Two of these, with 60 mm between them, form each of the two fixed arches that carry the tool lift of a bed-straddling field carrier, so 80 are needed a year for outdoor use. Taking the front cross tube's centre as datum, with millimetres rearward and then upward, the arch holds 35 mm square sleeves at (0, 0) and (307, 0), 10 mm lift pivots at (262, 212) and (262, 300), and a 10 mm actuator pin at (49, 42), and it must stay above -130 to clear the crop. When the tines dig, the lift's horizontal pull on each arch is 2.6 kN rearward at the lower pivot, and its horizontal push 2.2 kN forward at the upper one; the actuator pushes with up to 1.5 kN.

The outline follows the loads: a sloping front leg passes the actuator pin, a steep rear leg stands over the rear tube, and both meet round the pivots. A full triangle would only add mass between them.

It is laser-cut from 5 mm S235. The rear leg is about 65 mm wide at its narrowest, just below the lower pivot. If it alone took the couple of 2.2 kN x 88 mm, about 194 N m, two plates would see 194,000 / (2 x 5 x 65² / 6) = 28 MPa.

Windows of 35.4 mm let the sleeves pass through for welding and leave about 7 mm of plate below them, so the foot ends 25 mm under the tube's centre. The three pin holes are cut small and reamed to 10 mm through both plates after welding, which puts them in line. The outer edges are broken by 0.3 mm by hand, since people reach past them.

The part in OpenSCAD (millimetres):

```openscad
// Arch plate, from the side: x runs rearward from the drive axles and y up from the floor, so the front tube's centre is at (-167, 388).

$fn = 96;
eps = 0.01;

PLATE = 5;
EDGE_BREAK = 0.3;  // made by hand on the sheet pieces that are too long to tumble
SLEEVE = 35;
TUBE_R = 4;
WELD_GAP = 0.2;  // each side of a tube in a cut hole
TUBE_Z = 388;
FRONT_Y = -167;
REAR_Y = 140;
PIVOT_Y = 95;
PIVOT_Z = 600;
PIVOT_PITCH = 88;
PIN_D = 10;
FOOT_Z = TUBE_Z - 25;
ARCH_CORNERS = [
    [-192, FOOT_Z, 6], [-140, FOOT_Z, 6], [-140, 383, 10], [145, 648, 58],
    [145, 414, 4], [114, 414, 6], [114, FOOT_Z, 6], [212, FOOT_Z, 10],
    [222, 535, 150], [97, 717, 18], [-192, 408, 10]
];
ANCHOR = [-118, 430];  // the actuator's rear eye

// The points of a closed, counterclockwise outline, moved inward by inset; a corner's third number is its radius.
function outline(corners, inset = 0) = [
    for (i = [0 : len(corners) - 1])
        let (
            n = len(corners),
            a = corners[(i + n - 1) % n],
            p = corners[i],
            b = corners[(i + 1) % n],
            r = p[2],
            heading = atan2(p[1] - a[1], p[0] - a[0]),
            turn = (atan2(b[1] - p[1], b[0] - p[0]) - heading + 540) % 360 - 180,
            side = sign(turn),  // 1 at an outer corner, -1 at an inner one
            back = r * tan(abs(turn) / 2),
            centre = [p[0], p[1]]
                - back * [cos(heading), sin(heading)]
                + side * r * [-sin(heading), cos(heading)],
            steps = ceil(abs(turn) / 360 * max($fn, 2 * r))
        )
        for (k = [0 : steps])
            let (t = heading - side * 90 + turn * k / steps)
            centre + (r - side * inset) * [cos(t), sin(t)]
];

// A plate with its outer edges chamfered on both faces.
module broken_plate(corners, thickness, edge) {
    layers = [[0, edge], [edge, 0], [thickness - edge, 0], [thickness, edge]];
    n = len(outline(corners));
    points = [
        for (layer = layers)
            for (p = outline(corners, layer[1]))
                [p[0], p[1], layer[0]]
    ];
    sides = [
        for (k = [0 : len(layers) - 2])
            for (i = [0 : n - 1])
                let (j = (i + 1) % n, low = k * n, high = low + n)
                for (face = [[low + i, high + i, high + j], [low + i, high + j, low + j]])
                    face
    ];
    bottom = [for (i = [0 : n - 1]) i];
    top = [for (i = [n - 1 : -1 : 0]) (len(layers) - 1) * n + i];
    polyhedron(points, concat([bottom, top], sides), convexity = 10);
}

module tube_hole() {
    offset(r = TUBE_R)
        square(SLEEVE + 2 * WELD_GAP - 2 * TUBE_R, center = true);
}

module arch_holes() {
    for (y = [FRONT_Y, REAR_Y])
        translate([y, TUBE_Z]) tube_hole();
    for (p = [[PIVOT_Y, PIVOT_Z], [PIVOT_Y, PIVOT_Z + PIVOT_PITCH], ANCHOR])
        translate(p) circle(d = PIN_D);
}

difference() {
    broken_plate(ARCH_CORNERS, PLATE, EDGE_BREAK);
    translate([0, 0, -eps])
        linear_extrude(PLATE + 2 * eps) arch_holes();
}
```
